In a drone's three-axis camera gimbal, this arm hangs from the yaw motor and carries the roll motor behind the camera.

Datum: the yaw axis at the yaw motor's lower face; y to the rear, z up.
- Both motors are 40 mm across, with an 8 mm hollow shaft and three M3 threads on a 20 mm circle. One thread points forward on the yaw motor and down on the roll motor.
- The roll axis is level, at z = -83. That motor's back face is at y = 76 and looks rearward.
- Thin leads run from the yaw shaft to the roll shaft, and two to the roll motor itself. They must not hang loose.
- The camera swings inside a sphere of 75 mm radius about y = -18, z = -83. Keep out of it, screw heads included.
- Roll motor, pitch motor and camera weigh 0.45 kg, centred near the yaw axis; a hard landing makes that 26 N.
- Outdoors, -20 to 60 °C; 150 a year.

Two motor faces at right angles, a bent limb between them and a lead channel would need several set-ups on a mill. At 150 a year a mould is hard to justify, so the arm is printed in PA12 powder.

The limb is 20 mm wide, 7 mm thick along the top and 10 mm down the back. Large radii join the two. At 26 N the top limb bends at about 12 MPa, modest for PA12.

A round pad, 40 mm across, backs each motor. The top pad is also 7 mm thick, so its underside passes 1 mm outside the camera's sphere. Screw heads below it would reach into the sphere, so they sit in 6.4 mm counterbores, with 4 mm of nylon left to clamp.

A groove 6 mm wide runs along the outside from the yaw shaft to the roll pad. There it becomes a closed channel, with 5 mm of nylon behind it, and ends in a 9 mm bore behind the roll shaft. A short slot above that bore lets the roll motor's own two leads in.

Between the pads the groove is open, and alone it would let slack leads hang out. Two cable ties 2.5 mm wide hold them in, one round the top limb and one round the back, just before and after the bend. Notches 3 mm wide and 1 mm deep in the limb's sides keep the ties from sliding. At its notches the top limb bends at about 11 MPa, so its peak stays at 12. With their heads on the outside, both ties stay 20 mm or more clear of the camera's sphere.

CAD program (CadQuery, mm):

```python
"""Yaw arm. The yaw axis is x = y = 0, as in the brief, but the yaw motor's lower face is at z = 391."""

import cadquery as cq

CLEAR = {2.2: 2.6, 2.5: 2.9, 3: 3.4, 4: 4.5, 5: 5.5}
CAMERA_Z = 308
ROLL_Y = 76
DRUM_D, DRUM_H, DRUM_BORE, YAW_TOP, PAD_T = 40, 16, 8, 407, 4

top, back = YAW_TOP - DRUM_H, ROLL_Y + 10

YAW_MOTOR = cq.Plane(origin=(0, 0, top), xDir=(0, -1, 0), normal=(0, 0, -1))
ROLL_MOTOR = cq.Plane(origin=(0, ROLL_Y, CAMERA_Z), xDir=(0, 0, -1), normal=(0, 1, 0))


def motor_seat(arm, motor, thickness):
    """Three counterbored holes in the pad that lies on one face of a gimbal motor."""
    # PCD 20 M3
    holes = cq.Workplane(motor).polarArray(10, 0, 360, 3).circle(CLEAR[3] / 2).extrude(thickness)
    heads = (
        cq.Workplane(motor)
        .workplane(offset=PAD_T)
        .polarArray(10, 0, 360, 3)
        .circle(6.4 / 2)
        .extrude(thickness - PAD_T)
    )
    return arm.cut(holes).cut(heads)


def make_yaw_arm():
    arm = (
        cq.Workplane("YZ")
        .moveTo(0, top)
        .lineTo(0, top - 7)
        .lineTo(ROLL_Y - 24, top - 7)
        .tangentArcPoint((ROLL_Y, top - 7 - 24), relative=False)
        .lineTo(ROLL_Y, CAMERA_Z)
        .lineTo(back, CAMERA_Z)
        .lineTo(back, top - 32)
        .tangentArcPoint((back - 32, top), relative=False)
        .close()
        .extrude(10, both=True)
    )
    roll = cq.Workplane("XZ", origin=(0, ROLL_Y, CAMERA_Z))
    arm = arm.union(cq.Workplane("XY", origin=(0, 0, top - 7)).circle(DRUM_D / 2).extrude(7))
    arm = arm.union(roll.circle(DRUM_D / 2).extrude(-16))
    arm = arm.faces(">Y").edges().fillet(3)

    # cable groove
    groove = (
        cq.Workplane("YZ")
        .moveTo(-4, top + 1)
        .lineTo(-4, top - 3.5)
        .lineTo(back - 4 - 28, top - 3.5)
        .tangentArcPoint((back - 4, top - 3.5 - 28), relative=False)
        .lineTo(back - 4, CAMERA_Z)
        .lineTo(back + 1, CAMERA_Z)
        .lineTo(back + 1, top + 1)
        .close()
        .extrude(3, both=True)
    )
    arm = arm.cut(groove)
    arm = arm.cut(
        cq.Workplane("XZ", origin=(0, ROLL_Y, CAMERA_Z)).circle((DRUM_BORE + 1) / 2).extrude(-11)
    )
    # room for the roll motor's two leads
    arm = arm.cut(
        cq.Workplane("XZ", origin=(0, ROLL_Y, CAMERA_Z)).center(0, 6).rect(6, 12).extrude(-10)
    )

    # notches for the two cable ties
    arm = arm.cut(
        cq.Workplane("XY", origin=(0, 0, top - 8))
        .pushPoints([(-10, 43.5), (10, 43.5)])
        .rect(2, 3)
        .extrude(9)
    )
    arm = arm.cut(
        cq.Workplane("XZ", origin=(0, ROLL_Y - 1, CAMERA_Z))
        .pushPoints([(-10, 43.5), (10, 43.5)])
        .rect(2, 3)
        .extrude(-12)
    )

    arm = motor_seat(arm, YAW_MOTOR, 7)
    return motor_seat(arm, ROLL_MOTOR, 16)


result = make_yaw_arm()
```
